- The rear radial air bearing of a spindle shaft that turns at up to 60,000 rpm.
- Shaft: 24.976 mm, hardened and ground.
- Housing: a 36 mm seat, 51 mm long, with a shoulder of 26 mm bore at its front. Datum: that shoulder. From 4 to 46 mm the seat is recessed to 36.6 mm, with ramped ends, so that an O-ring passes the air holes uncut; a ramp from 36.7 mm leads it in at the rear.
- Air at 0.54 to 0.64 MPa enters the seat from above at 28.5 mm, and a passage to another bearing leaves from the side at 8 mm. Neither end of the seat may receive supply air.
- Spent air can leave at the rear end, and in front only through the shoulder's bore.
- Load: 29 N from cutting; 67 N at standstill while the shaft is locked for a blade change.
- The housing is water-cooled, so the bush runs warmer than its seat.
- 300 pieces a year.

Phosphor bronze is kinder to the hardened shaft than steel if they touch. The bush is turned from bar, and its 25 mm bore leaves a 12 micron film.

The 50 mm length makes two 24 mm journals with a 2 mm groove between them, so each has its own pressure field. Three 2.5 mm holes vent the groove to the rear end. They run midway between jets, with 1 mm of wall to the bore and 1 mm to the supply chamber.

That chamber is a wide groove round the outside, from 4 to 46 mm, which meets the inlet and the outgoing passage at any angle. An O-ring groove at each end seals it.

Each journal has two rows of six jets, 5 mm from its edges. A 1.5 mm drill goes at full width to 1.2 mm from the bore, and a 0.4 mm drill finishes. The film at the jet's rim does the throttling. The outside is 0.03 mm under the seat, for a flexible bond that lets the bush grow.

The part in FreeCAD (millimetres):

```python
"""Rear bush."""

from math import cos, radians, sin, tan

import FreeCAD as App
import Part
from FreeCAD import Vector

FRONT = Vector(0, -1, 0)
EDGE = 0.3
SLIP = 0.03
POINT_ANGLE = 118
SEAL_DEPTH = 0.78
SEAL_GROOVE_W = 1.5
JOURNAL_D = 25
JOURNAL_L = 24
SEAT_D = 36
REAR_BUSH_L = 50
CHAMBER_D, CHAMBER_LAND, BUSH_SEAL_Y = 34, 4, 1.25
JET_D, JET_L, JET_FEED_D, JETS_A_ROW, JET_LAND = 0.4, 0.6, 1.5, 6, 5
BUSH_GAP_W = 2
BUSH_GAP_D = 28.5
BUSH_VENTS = 3
BUSH_VENT_R = 14.75
VENT_D = 2.5
OVERRUN = 1  # each drill starts this far outside the mouth of its hole


def drilled(at, along, d, depth):
    """A drill with its point: mouth, direction, diameter, depth at full size."""
    r = d / 2
    body = Part.makeCylinder(r, depth + OVERRUN, at - along * OVERRUN, along)
    point = Part.makeCone(r, 0, r / tan(radians(POINT_ANGLE / 2)), at + along * depth, along)
    return body.fuse(point)


def polar(radius, angle, y):
    return Vector(radius * cos(radians(angle)), y, radius * sin(radians(angle)))


def radial(d, angle, y):
    """Mouth and direction of a hole that runs from a round face toward the axis."""
    return polar(d / 2, angle, y), polar(-1, angle, 0)


BUSH_D = SEAT_D - SLIP
JET_START_D = JOURNAL_D + 4 * JET_L


def bush_seals(length):
    return BUSH_SEAL_Y, length - BUSH_SEAL_Y - SEAL_GROOVE_W


def turned(length, gap_start, gap_end):
    """The bush before drilling, with a chamfer on every end corner."""
    outer, inner, gap_r = BUSH_D / 2, JOURNAL_D / 2, BUSH_GAP_D / 2
    seal_r = SEAT_D / 2 - SEAL_DEPTH
    front_seal, rear_seal = bush_seals(length)
    grooves = [
        (front_seal, front_seal + SEAL_GROOVE_W, seal_r),
        (CHAMBER_LAND, length - CHAMBER_LAND, CHAMBER_D / 2),
        (rear_seal, rear_seal + SEAL_GROOVE_W, seal_r),
    ]

    points = [(outer - EDGE, 0), (outer, EDGE)]
    for start, end, r in grooves:
        points += [(outer, start), (r, start), (r, end), (outer, end)]
    points += [(outer, length - EDGE), (outer - EDGE, length)]

    # The bore, from the rear end back to the front
    points += [(inner + EDGE, length), (inner, length - EDGE)]
    points += [(inner, gap_end), (gap_r, gap_end), (gap_r, gap_start), (inner, gap_start)]
    points += [(inner, EDGE), (inner + EDGE, 0)]

    section = Part.Face(Part.makePolygon([Vector(x, y, 0) for x, y in points + points[:1]]))
    return section.revolve(Vector(0, 0, 0), FRONT, 360)


def bush(length):
    """The ring chamber lies between 0, which is at the housing's shoulder, and length, at the rear end."""
    gap_start = length - JOURNAL_L - BUSH_GAP_W
    gap_end = gap_start + BUSH_GAP_W

    vents = [
        drilled(polar(BUSH_VENT_R, 180 / JETS_A_ROW + 360 * i / BUSH_VENTS, length), FRONT, VENT_D, JOURNAL_L + BUSH_GAP_W / 2)
        for i in range(BUSH_VENTS)
    ]
    jets = []
    for y in (JET_LAND, gap_start - JET_LAND, gap_end + JET_LAND, length - JET_LAND):
        for i in range(JETS_A_ROW):
            angle = 360 * i / JETS_A_ROW
            jets.append(drilled(*radial(CHAMBER_D, angle, y), JET_FEED_D, (CHAMBER_D - JET_START_D) / 2))
            jets.append(drilled(*radial(JET_START_D, angle, y), JET_D, 3 * JET_L))

    return turned(length, gap_start, gap_end).cut(vents + jets)


result = bush(REAR_BUSH_L)
Part.show(result)
```
